- A moving contact that joins two tracks on a circuit board, to tell a toy car when its axles have reached a pose.
- Datum: its 2.2 mm screw, on the flat seat of a turning crank.
- The board's gold tracks face the seat, 2.4 mm away. Contact is wanted at x = -1.5 and x = 1.5, both at y = 11.7.
- The crank's axis lies at x = -8.5, y = 8.
- Two ribs on the crank, 5.7 mm apart, stand beside the seat.
- The crank floats 0.3 mm to either side along its axis and turns both ways, at 51 rpm. Contact must hold throughout.
- Signal current only, at 3 V.
- 200,000 a year.

Contact has to survive 0.3 mm of float plus moulding tolerances, so the fingers are long and soft. Phosphor bronze of 0.12 mm is springy, conducts well and stamps in a progressive die.

The base is 5.6 mm square with a 2.5 mm screw hole. It fits between the ribs, so one screw cannot let it turn.

Two fingers, each 1.4 mm wide, rise at 16° when fitted and reach the tracks after about 8 mm. They are set 0.9 mm high before fitting, three times the float. Each then presses with 3EI × 0.9 / L³, about 0.1 N, which is light on the gold.

The toes curl back from the board, so they ride over pad edges in both directions of turning.

CAD program (build123d, mm):

```python
"""Wiper. Two fingers that bridge the position board's tracks. They are drawn as fitted, at 16 degrees. They are stamped to 22 degrees, and so stand 0.9 higher when free: more than the crank's float of 0.3 and all tolerances. Its origin is its screw."""

import math
from build123d import *

CLEAR_D = 2.5
CRANK_X = 39.6
WIPER_AT, WIPER_T, WIPER_W, WIPER_BASE, WIPER_FINGERS = (-8.5, -8), 0.12, 5.6, 2.8, (7, 10)
WIPER_BEND = 16
WIPER_CURL = 40
WIPER_TOE = 0.8
SMALL_BOARD_T = 1
POSITION_X = -36.2


def sin(a):
    return math.sin(math.radians(a))


def cos(a):
    return math.cos(math.radians(a))


WIPER_GAP = CRANK_X + POSITION_X - SMALL_BOARD_T
WIPER_RADIUS, WIPER_FINGER_W = 0.8, 1.4
WIPER_FINGER_L = (WIPER_GAP + 0.04 - WIPER_T - (2 * WIPER_RADIUS + WIPER_T) * (1 - cos(WIPER_BEND))) / sin(WIPER_BEND)
WIPER_ROOT = WIPER_BASE + 0.6  # where the fingers' bend starts

with BuildPart() as wiper:
    with BuildSketch():
        Rectangle(WIPER_W, 2 * WIPER_BASE)
        Circle(CLEAR_D / 2, mode=Mode.SUBTRACT)
    extrude(amount=WIPER_T)
    for finger in WIPER_FINGERS:
        with BuildSketch(Plane.YZ.offset(finger + WIPER_AT[0])):
            with BuildLine():
                ends = []
                for z in (0, WIPER_T):
                    root = Line((WIPER_BASE, z), (WIPER_ROOT, z))
                    arm = PolarLine(JernArc(root @ 1, root % 1, WIPER_RADIUS + WIPER_T - z, WIPER_BEND) @ 1, WIPER_FINGER_L, WIPER_BEND)
                    toe = PolarLine(JernArc(arm @ 1, arm % 1, WIPER_RADIUS + z, -WIPER_CURL) @ 1, WIPER_TOE, WIPER_BEND - WIPER_CURL)
                    ends.append((root @ 0, toe @ 1))
                for a, b in zip(*ends):
                    Line(a, b)
            make_face()
        extrude(amount=WIPER_FINGER_W / 2, both=True)

result = wiper.part
```
